Two posts hold the plates of a gauge movement 4.5 mm apart, which makes 400,000 posts a year. Each plate is 0.8 mm brass with a 1.9 mm hole for the post. One post also anchors a hairspring: bronze strip, 0.05 x 0.6 mm, whose end hooks three quarters round the post on a 2.4 mm diameter, between 0.85 and 1.45 mm above the lower plate. The other is the stop for a swinging sector, which strikes it 2.8 to 3.4 mm above the lower plate with about 2 N. The sector's stop position assumes a post of 3 mm diameter. The joints are never taken apart. One part for both places is preferred.

Since neither job disturbs the other, both posts can be the same: the spring's groove lies low and the sector strikes plain metal 1.35 mm above it. One part means one header tool for 400,000 pieces.

It is cold headed in C260 brass, ductile enough for its ends to be peened. The body is 3 mm in diameter and 4.5 mm long, and its two shoulders set the plates' distance. A 1.8 mm tenon at each end passes through the plate and is peened to a head 2.5 mm wide and 0.3 mm high, which laps the 1.9 mm hole.

The groove is rolled, 0.6 mm wide and 2.4 mm at its floor. It is 0.3 mm deep, so its lip can be staked over the 0.05 mm strip. The sector's 2 N is trivial even at the grooved section.

The part in FreeCAD (millimetres):

```python
"""Pillar."""

import FreeCAD as App
import Part
from FreeCAD import Vector

BOOT_BACK = 2.5
CASE_T = 1.2
FLOOR_Z = BOOT_BACK + CASE_T
FOOT_H = 6.6
FOOT_Z = FLOOR_Z + FOOT_H
PLATE_T = 0.8
PLATE_GAP = 4.5
SHOULDER_L = 0.4
END_PLAY = 0.15
PINION_FACE = 2
PILLAR_D = 3
PILLAR_TENON = 1.8
PILLAR_GROOVE = 2.4
HAIR_W = 0.6
COLLET_FLANGE = 0.5
PEEN_H = 0.3
PEEN_LAP = 0.35
BOTTOM_Z = FOOT_Z + PLATE_T
TOP_Z = BOTTOM_Z + PLATE_GAP
PINION_Z = TOP_Z - END_PLAY - SHOULDER_L - PINION_FACE
HAIR_Z = PINION_Z - COLLET_FLANGE - HAIR_W / 2
GROOVE_Z = HAIR_Z - HAIR_W / 2 - BOTTOM_Z

pillar = Part.makeCylinder(PILLAR_TENON / 2 + PEEN_LAP, PEEN_H, Vector(0, 0, -PLATE_T - PEEN_H)).multiFuse([
    Part.makeCylinder(PILLAR_TENON / 2, PLATE_T, Vector(0, 0, -PLATE_T)),
    Part.makeCylinder(PILLAR_D / 2, PLATE_GAP),
    Part.makeCylinder(PILLAR_TENON / 2, PLATE_T, Vector(0, 0, PLATE_GAP)),
    Part.makeCylinder(PILLAR_TENON / 2 + PEEN_LAP, PEEN_H, Vector(0, 0, PLATE_GAP + PLATE_T)),
])

groove = Part.makeCylinder(PILLAR_D, HAIR_W, Vector(0, 0, GROOVE_Z)).cut(
    Part.makeCylinder(PILLAR_GROOVE / 2, HAIR_W, Vector(0, 0, GROOVE_Z))
)

result = pillar.cut(groove)
Part.show(result)
```
